A gear at the root of a robotic thumb is exposed toward the palm, and fingers could reach its teeth. We need a guard, 100 a year. Take the gear's axis as z and the thumb's direction as x.

The gear is 16 mm across and spans z = 2.5 to 6.9. It is exposed from 99° to 127°, counted from x toward y. It turns together with the thumb, and moves against it only when an overload clutch slips. The thumb's aluminium core offers a flat back face at x = 8, from y = 2.5 to 9.1 and z = 0 to 4. Between that face and the exposed arc, the thumb's cover leaves room up to y = 9.2, or to 9.4 mm radius close to x = 0, and only up to z = 5. The guard sees an occasional touch, and grease inside.

The opening and the only mounting face are apart, so the guard is a short curved wall on an arm with a foot.

The wall runs at 8.3 to 9.2 mm radius. That leaves 0.3 mm to the gear and 0.2 mm to the cover. It is as high as the gear, 4.4 mm, over the exposed arc. Under the cover it drops to 2.2 mm and ends at z = 4.7, below the limit of 5.

The foot is a block whose end lies flat on the core and is glued there over about 5.4 × 4 mm. A screw would find no room.

At 0.9 mm the wall is too thin to resist a hard push. It then bends by 0.3 mm and rests on the gear. Both turn with the thumb, so nothing rubs unless the clutch slips at that moment.

Sintered PA12 makes this small curved shape without a tool, and it bends without cracking.

The model, in build123d:

```python
"""Swing guard."""

import math
from build123d import *

WHEEL_W = 4.4
WHEEL_R = 8
HUB_SHOULDER = 2.5
GAP = 0.3
HOOD_IN = WHEEL_R + GAP
GUARD_R = HOOD_IN + 0.8
SWING_WORM = 4.7
CORE_BACK = 8
CORE_FLATS = (9.1, 10.1)
SWING_GUARD_TURN = 127
CUT = Mode.SUBTRACT
KEEP = Mode.INTERSECT


def sin(degrees):
    return math.sin(math.radians(degrees))


def cos(degrees):
    return math.cos(math.radians(degrees))


def polar(r, degrees, about=(0, 0)):
    return (about[0] + r * cos(degrees), about[1] + r * sin(degrees))


def block(x0, x1, y0, y1, z0, z1, mode=Mode.ADD, at=Location()):
    add(Solid.make_box(abs(x1 - x0), y1 - y0, z1 - z0, Plane((min(x0, x1), y0, z0))).moved(at), mode=mode)


def bore(places, d, z0, z1, mode=CUT):
    """A round hole, or with Mode.ADD a boss, from z0 to z1 of each place."""
    add([Solid.make_cylinder(d / 2, z1 - z0, Plane((0, 0, z0))).moved(p) for p in places], mode=mode)


def outline(*corners, mode=Mode.ADD):
    """A polygon in the open sketch; a third number rounds that corner."""
    face = Face(Wire.make_polygon([c[:2] for c in corners]))
    for corner in corners:
        if len(corner) > 2:
            face = face.fillet_2d(corner[2], [face.vertices().sort_by_distance((*corner[:2], 0))[0]])
    add(face, mode=mode)


HERE = [Location()]

with BuildPart() as guard:
    for turn, high in ((99, WHEEL_W), (60, WHEEL_W / 2)):  # under the thumb's cover it is a low arm
        with BuildSketch(Plane.XY.offset(SWING_WORM - WHEEL_W / 2)):
            Circle(GUARD_R + 0.1)
            outline((0, 0), polar(30, turn), polar(30, SWING_GUARD_TURN), mode=KEEP)
        extrude(amount=high)
    block(0, CORE_BACK, HUB_SHOULDER + 1, CORE_FLATS[0] - 0.2, 0, SWING_WORM)  # its foot, which is glued to the core's back
    bore(HERE, 2 * HOOD_IN, 0, 2 * SWING_WORM)

result = guard.part
```
